This wall closes the cable side of a small controller case, 62 mm across, whose indicator lights should stay visible. It stands between a base plate and a lid, both 3 mm thick, with 23.6 mm between them; the lid rests on posts of its own. Both plates have two openings of 12.4 x 3.4 mm, 15.5 mm to each side of the wall's middle. Three cable sockets face the wall, centred at -12.5, 0 and 12.5 mm. Together they are 37.4 mm wide, and reach from 7.6 to 13.7 mm above the base plate. Their plugs are pushed in from outside. There is no load but handling. One per case makes 1,000 a year.

Clear acrylic shows the lights, and a laser cuts the whole wall from 3 mm sheet with no further work.

Nothing needs to be screwed here. Two tenons, 12 mm wide, run through base plate and lid and end flush with the lid's outside. They have 0.4 mm of play in the openings. The wall itself is 62 mm long and 23.4 mm high, 0.2 mm less than the gap. The lid therefore bears on its posts and doesn't squeeze the wall.

I cut one opening for all three sockets, 41 x 8 mm. Separate ones, each as large as its socket, would leave strips of 1.3 mm between them, which would snap easily. It clears the sockets by 1.8 mm at the ends and about 1 mm above and below. Its corners are rounded to 1 mm, as sharp ones start cracks in acrylic.

The model, in build123d:

```python
"""Case rear, drawn lying flat: x along the wall from its middle, y up from the base plate's inner face."""

from build123d import *

BRACKET_T = 3
BOARD_T = 1.6
BOARD_OUT = 6  # from the base plate to the underside of the circuit board that carries the sockets
BOARD_TOP = BOARD_OUT + BOARD_T
LID_POST = 16
CASE_T = 3
CASE_H = 62
CASE_DEEP = BOARD_TOP + LID_POST
TENON_W = 12
SIDE_TENON = 15.5
WALL_PLAY = 0.2  # the lid bears on its posts, not on the walls
XH_H = 6.1
REAR_PORTS = [(0, BOARD_TOP + XH_H / 2, 41, 8)]
length = CASE_H
tenon = SIDE_TENON
ports = REAR_PORTS

with BuildPart() as wall:
    with BuildSketch():
        Rectangle(length, CASE_DEEP - WALL_PLAY, align=(Align.CENTER, Align.MIN))
        with Locations((0, -BRACKET_T)), GridLocations(2 * tenon, 0, 2, 1):
            Rectangle(TENON_W, BRACKET_T + CASE_DEEP + CASE_T, align=(Align.CENTER, Align.MIN))
        for along, out, wide, high in ports:
            with Locations((along, out)):
                RectangleRounded(wide, high, 1, mode=Mode.SUBTRACT)
    extrude(amount=CASE_T)

result = wall.part
```
